Two upright guards stand either side of a drone's camera, and this part ties their tops and keeps them apart. Each guard has a pocket 2 mm deep in its inner face, with room for an end 4.2 mm across; the pocket floors are 27 mm apart. An M2 x 6 screw comes through the 2 mm floor from outside, in a 2.2 mm hole, tightened to about 0.2 N m. The camera's body also swings against the part at both ends of its tilt, pushed by hand. It is used outdoors in grit and damp grass, and 1,500 are needed a year.

Length matters most here, since it sets the gap that the camera sits in. A round bar of 6061-T6, turned and faced to 27 mm, seats on both pocket floors. At 3.5 mm diameter it drops into the 4.2 mm pockets with play, so the end faces locate it lengthways and the screws centre it.

Each end is tapped M2, 5 mm deep, and the screw uses 4 mm of that. The tight spot is the end face. At 0.2 N m an M2 screw pulls about 500 N, and between the 0.2 mm chamfer and the guard's 2.2 mm hole only 3.75 mm² bears. That is 133 MPa, about half of what 6061-T6 stands. The round surface gives the camera a smooth stop.

The model, in FreeCAD:

```python
"""Cross bar."""

import FreeCAD as App
import Part
from FreeCAD import Vector

M2 = 2
M3 = 3
TAP_DRILL = {M2: 1.6, M3: 2.5}
CAGE_X = 14
CAGE_T = 5
BAR_D = 3.5
BAR_THREAD = 5
CHEEK_T = 2
CAGE_IN = CAGE_X - CAGE_T / 2


def lathe_section(corners):
    """A section of corners (radius, z), to revolve about z."""
    points = [Vector(r, 0, z) for r, z in corners]
    return Part.Face(Part.makePolygon(points + points[:1]))


def tapped_hole(d, depth, spare):
    """Half section of a blind tapped hole from z = 0 upward: the thread, the drilled rest and its point."""
    core = TAP_DRILL[d] / 2
    return [(d / 2, 0), (d / 2, depth), (core, depth), (core, depth + spare), (0, depth + spare + 0.6 * core)]


BAR_SPARE = 1.6
BAR_L = 2 * (CAGE_IN + CHEEK_T)
d = BAR_D
length = BAR_L
thread = M2
depth = BAR_THREAD
spare = BAR_SPARE

hole = tapped_hole(thread, depth, spare)
section = lathe_section([
    *hole[::-1],
    (d / 2 - 0.2, 0),
    (d / 2, 0.2),
    (d / 2, length - 0.2),
    (d / 2 - 0.2, length),
    *[(r, length - z) for r, z in hole],
])
bar = section.revolve(Vector(0, 0, 0), Vector(0, 0, 1), 360)

result = bar
Part.show(result)
```
